Two 6003 ball bearings carry a drone's motor shaft, with 36 mm between their facing sides. The part keeps their inner rings apart while an M8 screw at the shaft's end clamps the stack with up to 10 kN. The shaft is 17 mm with a 0.5 mm chamfer on its end; the rings' faces are 22.8 mm across, and the outer rings and seals must not be touched. Around it is a fixed bore of 28.5 mm. The part goes in before the upper bearing and the shaft, and the shaft is then pushed through without sight of it. It turns at up to 3000 rpm; 240 are needed a year.

A plain sleeve would do the clamping, but lying loose in a 28.5 mm bore it could sit 3 mm off centre when the shaft arrives. So the middle is thickened to a 27.5 mm collar. It can then be only 0.5 mm off, and the 0.8 mm chamfer in each end of the bore catches the shaft's tip.

The ends are 22 mm across for 8 mm, so they press on the inner rings alone. Between the bore's chamfer and that edge, each face has 102 mm², and 10 kN gives 98 MPa, well within 6061-T6.

The bore is 17.2 mm, an easy slide on the shaft, and the length is 36 mm. Once clamped, the spacer turns with the shaft and its collar runs free of the fixed bore.

Both ends are alike, so it can't go in the wrong way round. It is turned from bar and left bare, since a coating would only disturb the faces.

CAD program (FreeCAD, mm):

```python
"""Bearing spacer."""

import FreeCAD as App
import Part
from FreeCAD import Vector

BASE_WAY = 28.5
BEARING = (17, 35, 10)  # 6003
BEARING_Z = (36, 82)
SHAFT_SHOULDER = 22


def turned(outline):
    """The half section of a turned piece, from (radius, z) corners."""
    points = [Vector(r, 0, z) for r, z in outline]
    return Part.Face(Part.makePolygon(points + points[:1]))


SPACER_L, SPACER_BORE, SPACER_COLLAR = BEARING_Z[1] - BEARING_Z[0] - BEARING[2], BEARING[0] + 0.2, BASE_WAY - 1  # the collar centres it for the shaft


def spacer_end(way):
    """Outside and bore of one end, each from the end face inward."""
    outside = [(SHAFT_SHOULDER / 2, 0), (SHAFT_SHOULDER / 2, 8), (SPACER_COLLAR / 2, 11)]
    bore = [(SPACER_BORE / 2 + 0.8, 0), (SPACER_BORE / 2, 0.8)]
    return [[(r, SPACER_L - z if way > 0 else z) for r, z in line] for line in (outside, bore)]


(low, low_bore), (high, high_bore) = spacer_end(-1), spacer_end(1)
spacer = turned([*low, *high[::-1], *high_bore, *low_bore[::-1]]).revolve(Vector(0, 0, 0), Vector(0, 0, 1), 360)

result = spacer
Part.show(result)
```
